A switch chip gives off 150 W and needs a plate that spreads this heat into a stack of fins. Measure from the chip's centre, in mm.

- The chip is 45 square and touches the plate through a 40 square thermal film, 0.1 thick.
- The fin stack covers 154 × 75 and is soldered on top, so that side must end up level.
- Four flattened heat pipes, each 140 × 8.3 × 2, are available to help.
- Four sprung screws with 4.5 shoulders pass through at x ±33, y ±32. The plate must slide freely on them.
- The springs press the plate on the chip with 120 to 250 N in all.
- Air reaches it at up to 43 °C, and the chip may reach 105 °C.
- 8,000 a year.

About 53 W must flow out to each side of the chip. In a plain 3 mm copper plate, 75 mm wide, that alone costs 53 × 0.055 / (2 × 390 × 0.000225) = 17 K. The heat pipes therefore go into the plate.

The base is copper, 155 × 75 × 3 mm, nickel plated. Four milled grooves, 149 × 8.4 mm and 2 mm deep, take the pipes flush with the top, so the fins sit on one level. Under the pipes 1 mm of copper remains. At 10.5 mm pitch the four pipes span 39.8 mm, the width of the thermal film, so all of them lie over the heat.

The screw holes are 4.8 mm, which lets the 4.5 mm shoulders slide. Being wider than the plate is thick, they can be punched. The outline is blanked, and the chip's side is ground flat because the film is only 0.1 mm thick.

CAD program (OpenSCAD, mm):

```openscad
// Sink base.

$fn = 96;

SINK_W = 155;
SINK_L = 75;
BASE_T = 3;
HEAT_PIPES = [for (i = [0:3]) [0, (i - 1.5) * 10.5]];
HEAT_PIPE = [140, 8.3, 2];      // flattened, in grooves under the fins
GROOVE_L = 149;
GROOVE_W = 8.4;
GROOVE_Z = BASE_T - HEAT_PIPE[2];
FIN_PITCH = 2.2;
SHORT_FINS = 6;
MIDDLE_FINS = 24;
SINK_SCREWS = [for (i = [-1, 1], j = [-1, 1]) [i * (MIDDLE_FINS + SHORT_FINS) * FIN_PITCH / 2, j * 32]];
BASE_HOLE = 4.8;
CORNER_R = 1.5;
eps = 0.01;

module slot(length, width) {
    hull()
        for (i = [-1, 1])
            translate([i * (length - width) / 2, 0])
                circle(d = width);
}

module base() {
    linear_extrude(BASE_T)
        difference() {
            offset(r = CORNER_R)
                offset(delta = -CORNER_R)
                    square([SINK_W, SINK_L], center = true);
            for (p = SINK_SCREWS)
                translate(p)
                    circle(d = BASE_HOLE);
        }
}

module grooves() {
    for (p = HEAT_PIPES)
        translate([p[0], p[1], GROOVE_Z])
            linear_extrude(HEAT_PIPE[2] + eps)
                slot(GROOVE_L, GROOVE_W);
}

difference() {
    base();
    grooves();
}
```
